Under a drone-borne core drill hangs a container that must keep the dust of one hole: a kerf of Ø86 outside and Ø80 inside, 200 deep, about 0.26 litres when loose. Crews empty it by hand after each hole. Datum: tool centre, z from the mounting level, in mm.

- Dust arrives through a spigot: x −40 to 10, y 40 to 50, ending at z −30. It has pilot holes in its y 50 face at x −36 and 6, z −23.
- Blower, 40 square, draws air out along +x. Its two screws are on opposite corners of a 32 square.
- Filter: Ø30 × 50, with a Ø35 × 2 flange, between bin and blower.
- Room: x −60 to 19 beside a motor, y −56 to 53 beside a cable tray, z −87 to −34 between an antenna and the drill; around the spigot up to z −14.
- Load: the dust, about 0.4 kg, and vibration, in any attitude.
- Twelve a year.

Volume comes first. The box measures 76 × 98 × 48 mm outside, with 1.2 mm walls to keep it light. That gives 0.32 litres, or about 0.28 with the filter in place, just above the 0.26 needed. Yet the bin cannot take a whole hole. Upright, about 0.23 litres of dust bury the filter; with the blower's side down, about 0.18 litres bury both filter and inlet, and the suction fails. Even a box that filled the room would not cure this: with the blower's side down, the dust would still lie 55 mm deep in it, while filter and inlet end at 49 and 51 mm. So the need to keep the dust of one hole is missed, and the choice is the lead engineer's: room for a bin 186 mm long instead of 98, of about 0.6 litres, in which a whole hole would cover no more than half a hole does here; or each hole drilled in two goes of 100 mm, with the bin emptied after each. Half a hole, 0.13 litres, still covers about two fifths of the filter when upright; with the blower's side down, it covers nearly three quarters of the filter and three fifths of the inlet, and more where it heaps. Either way, before the year's bins are made, a trial with one must show that the suction holds in both attitudes, and for two goes also that the bit finds its 3 mm wide kerf again after the drone has landed to be emptied.

A collar with 1.6 mm walls rises round the spigot with 0.2 mm of play. Two screws through its side hold the bin, so it comes off downwards in one move. The spigot's pilot holes are for tapping screws, which strip the plastic when they are driven anew at every emptying, and the bin could then fall. So the spigot's designer is asked for M3 brass inserts, 5 long, in their place, in holes Ø4 and 8 deep. M3 × 6 screws pass through the bin's Ø3.2 holes and reach 4.2 mm into the brass.

The opening beneath is 36 × 8 mm. Concrete dust hardly pours through so narrow a slot, and its quartz harms the lungs, so crews must not shake it out but suck it out with a class M vacuum cleaner. Its nozzle goes in through a Ø35 port by the filter's end, while air follows through the slot. The port is in the y −46 face, which is a side wall in both attitudes, so little dust weighs on its rubber plug. Yet with the bin upright, the dust reaches about two fifths of the way up the port and would spill as the plug is pulled, so the cleaner must already run then, with its nozzle held close under the port. The plug is made for a 2.5 mm wall, and a pad inside thickens the wall to that. It must be back in before the bin is hung up, or the blower draws air there instead of dust.

The blower sits on the x 18 face, away from the inlet. A recess there takes the filter's flange, and the blower's foot traps it, so the filter needs no screws of its own. Bosses 9 mm deep give the blower's two screws more thread than the thin wall could.

PA12 powder printing makes box, collar and bosses in one closed piece without a mould.

CAD program (CadQuery, mm):

```python
"""Dust bin. The dust of a whole hole buries filter and inlet; that of half a hole, 0.13 litres, covers part of them. It comes off the spigot to be sucked out through its port."""

import cadquery as cq

DUCT_X = (-32, 2)
SPIGOT = ((-40, 10), (40, 50), -30)
SPIGOT_SCREWS = (-36, 6)
SPIGOT_SCREW_Z = -23
BIN, BIN_WALL, BIN_COLLAR, BIN_COLLAR_T = ((-58, 18), (-46, 52), (-85, -37)), 1.2, -16, 1.8
BLOWER_AT = (-10, -61)
BLOWER_HOLES = [(-16, -16), (16, 16)]
DUST_FILTER = (30, 50, 35, 2)
PORT, PORT_WALL, PORT_AT = 35, 2.5, (-34, BIN[1][0], -61)  # for the vacuum cleaner's nozzle; a rubber plug shuts it
PILOT = 2.3  # for a 2.9 tapping screw
LEAD = 0.5


def octagon(x, y, corner):
    (x0, x1), (y0, y1), c = x, y, corner
    return [(x0 + c, y0), (x1 - c, y0), (x1, y0 + c), (x1, y1 - c), (x1 - c, y1), (x0 + c, y1), (x0, y1 - c), (x0, y0 + c)]


def block(x, y, z):
    size = [b - a for a, b in (x, y, z)]
    return cq.Workplane("XY").box(*size, centered=False).translate((x[0], y[0], z[0]))


def grown(span, by):
    return (span[0] - by, span[1] + by)


(across, deep, foot), face, (y, z) = SPIGOT, BIN[0][1], BLOWER_AT
bottom, top = BIN[2]
screws = [(y + dy, z + dz) for dy, dz in BLOWER_HOLES]

box = (
    cq.Workplane("XY", origin=(0, 0, bottom))
    .polyline(octagon(*BIN[:2], 3)).close()
    .extrude(top - bottom)
)
box = box.union(block(grown(across, BIN_COLLAR_T), grown(deep, BIN_COLLAR_T), (top, BIN_COLLAR)))
inside = (
    cq.Workplane("XY", origin=(0, 0, bottom + BIN_WALL))
    .polyline(octagon(*BIN[:2], 3)).close()
    .offset2D(-BIN_WALL, "intersection")
    .extrude(top - bottom - 2 * BIN_WALL)
)
box = (
    box.cut(inside)
    .cut(block(grown(across, 0.2), grown(deep, 0.2), (foot, BIN_COLLAR)))
    .cut(block(grown(DUCT_X, 1), grown(deep, -1), (top - BIN_WALL, foot)))
)

# for M3 screws into the spigot's inserts
box = box.cut(
    cq.Workplane("XZ", origin=(0, deep[1] + 2, 0))
    .pushPoints([(x, SPIGOT_SCREW_Z) for x in SPIGOT_SCREWS])
    .circle(3.2 / 2)
    .extrude(3)
)

port = cq.Workplane("XZ", origin=PORT_AT)
box = box.union(port.circle((PORT + 6) / 2).extrude(-PORT_WALL))
box = box.cut(port.circle(PORT / 2).extrude(-PORT_WALL))

side = cq.Workplane("YZ", origin=(face, 0, 0))
box = box.union(side.center(y, z).circle((DUST_FILTER[2] + 4) / 2).extrude(-4))
box = box.union(side.pushPoints(screws).circle(7 / 2).extrude(-9))
box = box.cut(side.pushPoints(screws).circle(PILOT / 2).extrude(-8))
box = box.cut(side.center(y, z).circle((DUST_FILTER[0] + 0.6) / 2).extrude(-4))

# The filter's socket, with a lead-in
socket = (DUST_FILTER[2] + 0.6) / 2
box = box.cut(side.center(y, z).circle(socket).extrude(-DUST_FILTER[3]))
lead_in = cq.Solid.makeCone(socket + LEAD, socket, LEAD, cq.Vector(face, y, z), cq.Vector(-1, 0, 0))
box = box.cut(cq.Workplane(obj=lead_in))

result = box
```
